Design the upper floor plate of a small quadcopter, which closes the clamp on four arm roots and carries the electronics and the tail. Positions are from the craft's centre, nose toward +y. The roots lie flat against its underside, and M3 screws come up at (±20.1, ±15.3) and (0, 0) and need captive threads here. Circuit boards stand above the centre on a 20 mm square in M3 or a 25.5 mm square in M2; their screws enter from below, where the roots leave no room for heads. A video transmitter, 6 mm thick on 0.3 mm tape, sits at (0, -38.4) on a 25.5 mm or a 20 mm square in M2. It sheds up to 6 W into the plate, and its M2 x 8 screws come from above. Two 5 mm posts stand at (±12.5, -60.2) on M3 screws. A motor 58.8 mm outside each arm screw may be pushed with 120 N. Yearly need: 800.

Several sets of screws meet in this plate, and its underside must stay flat over the arm roots. It is milled from 2 mm 7075-T6, strong enough for the clamp and a good path for the transmitter's heat, then anodised.

- **Arm screws:** 4.2 mm holes take press nuts from above, in lugs of 4.8 mm radius.
- **Board screws:** both squares are countersunk from below. An M3 sink is 6.7 mm across and 1.75 mm deep, which just fits the 2 mm plate. The sinks of the two squares run into each other and leave 1.2 mm between the holes. I accept that, since only one square is used at a time.
- **Transmitter:** the 25.5 mm square and the 20 mm one are both drilled 1.6 mm and tapped M2. The screws reach 1.7 mm into the tapped holes. In plain 2.2 mm holes they would find no thread, and they end 0.3 mm short of the underside, so a nut couldn't hold them either.

The front edge is hollowed back to y 18, as it carries nothing further forward. The countersinks cost a second set-up with the plate turned over.

The part in FreeCAD (millimetres):

```python
"""Rear plate."""

from math import asin, atan2, copysign, cos, hypot, radians, sin, tau

import FreeCAD as App
import Part
from FreeCAD import Vector

DIAGONAL, DIAGONAL_ANGLE, ARM_ANGLE = 168, 35, 34
MOTOR_X, MOTOR_Y = DIAGONAL / 2 * cos(radians(DIAGONAL_ANGLE)), DIAGONAL / 2 * sin(radians(DIAGONAL_ANGLE))
CORNERS = {"front right": (1, 1), "front left": (-1, 1), "rear left": (-1, -1), "rear right": (1, -1)}
PLATE_T = 2
M3_CLEAR = 3.2
M2_CLEAR = 2.2
PRESS_NUT_HOLE = 4.2
M3_SINK, M2_SINK = 6.7, 4.5  # ISO 10642 heads


def pair(x, y):
    return [(x, y), (-x, y)]


def four(x, y, middle=0):
    return [(i * x, middle + j * y) for i, j in CORNERS.values()]


def polar(r, angle):
    return r * cos(radians(angle)), r * sin(radians(angle))


def both(half):
    """A whole outline from the circles of its right half."""
    return half + [(-x, y, r) for x, y, r in reversed(half) if x]


def flipped(circles, i=1, j=1, middle=0):
    """An outline mirrored in x (i = -1) or y (j = -1), and shifted along y."""
    return [(i * x, middle + j * y, r) for x, y, r in circles][:: i * j]


def touch(circle, a):
    """The point where a belt with heading a touches a circle."""
    x, y, r = circle
    return Vector(x + r * sin(a), y - r * cos(a), 0)


def tangents(circles):
    """Start, end and heading of the straight from each circle to the next."""
    runs = []
    for c0, c1 in zip(circles, circles[1:] + circles[:1]):
        (x0, y0, r0), (x1, y1, r1) = c0, c1
        a = atan2(y1 - y0, x1 - x0) + asin((r0 - r1) / hypot(x1 - x0, y1 - y0))
        runs.append((touch(c0, a), touch(c1, a), a))
    return runs


def outline(circles):
    """The face inside a belt that runs anticlockwise round circles (x, y, r); r < 0 is a hollow."""
    runs, edges = tangents(circles), []
    for (start, end, a), following, circle in zip(runs, runs[1:] + runs[:1], circles[1:] + circles[:1]):
        turn = (following[2] - a) % copysign(tau, circle[2])  # clockwise in a hollow
        edges += [Part.LineSegment(start, end).toShape(),
                  Part.Arc(end, touch(circle, a + turn / 2), following[0]).toShape()]
    return Part.Face(Part.Wire(edges))


def along_arm(u, v=0):
    """Where a point of the front right arm lies: u outward from the motor, v across."""
    c, s = polar(1, ARM_ANGLE)
    return MOTOR_X + u * c - v * s, MOTOR_Y + u * s + v * c


ARM_SCREW_U, EAR_R = -58.8, 4.8
EAR_X, EAR_Y = along_arm(ARM_SCREW_U)
FRAME_SCREWS = four(EAR_X, EAR_Y) + [(0, 0)]
STANDOFF_X = 12.5
STANDOFF_Y = -60.2
SMALL_SQUARE, LARGE_SQUARE, VIDEO_Y = 20, 25.5, -38.4  # the standard 20 and 25.5 mm board patterns
STACK_SCREWS = four(SMALL_SQUARE / 2, SMALL_SQUARE / 2)
WIDE_STACK_SCREWS = four(LARGE_SQUARE / 2, LARGE_SQUARE / 2)  # for boards on M2; the arms cover both patterns, so both are countersunk
VIDEO_SCREWS = four(LARGE_SQUARE / 2, LARGE_SQUARE / 2, VIDEO_Y)
KEY_WINDOWS = [flipped(both([(0, 8.6, 1.8), (0.8, 9.3, 1.8)]), j=j) for j in (1, -1)]
REAR_PLATE = both([(0, -62.3, -2.4), (6.8, -60.7, 4), (STANDOFF_X, STANDOFF_Y, 3.9), (36.4, -35.5, -20),
                   (EAR_X, -EAR_Y, EAR_R), (40.8, 0, -20), (EAR_X, EAR_Y, EAR_R), (0, 60, -42)])
REAR_WINDOWS = [
    *[flipped(both([(0, 7.6, 2), (2.4, 13.7, 2.4)]), 1, j, VIDEO_Y) for j in (1, -1)],
    *[flipped([(5.5, 0, 1.5), (7.8, -3.3, 2), (9, -3, 2), (9, 3, 2), (7.8, 3.3, 2)], i, 1, VIDEO_Y) for i in (1, -1)],
    *KEY_WINDOWS,
]
REAR_HOLES = {
    M2_CLEAR: WIDE_STACK_SCREWS,
    M3_CLEAR: pair(STANDOFF_X, STANDOFF_Y) + STACK_SCREWS,
    PRESS_NUT_HOLE: FRAME_SCREWS,
}
REAR_THREADS = {2: VIDEO_SCREWS + four(SMALL_SQUARE / 2, SMALL_SQUARE / 2, VIDEO_Y)}  # on either square, the video transmitter's screws come from above and end inside the plate


def plate(edge, thickness, windows, holes, sunk=()):
    """A flat part with windows and holes; sunk: (places, head) for 90 degree countersinks in the underside."""
    part = outline(edge).extrude(Vector(0, 0, thickness))
    for window in windows:
        part = part.cut(outline(window).extrude(Vector(0, 0, thickness)))
    for d, places in holes.items():
        for x, y in places:
            part = part.cut(Part.makeCylinder(d / 2, thickness + 2, Vector(x, y, -1)))
    for places, head in sunk:
        for x, y in places:
            part = part.cut(Part.makeCone(head / 2, 0, head / 2, Vector(x, y, 0)))
    return part


result = plate(REAR_PLATE, PLATE_T, REAR_WINDOWS, REAR_HOLES | REAR_THREADS, [(STACK_SCREWS, M3_SINK), (WIDE_STACK_SCREWS, M2_SINK)])
Part.show(result)
```
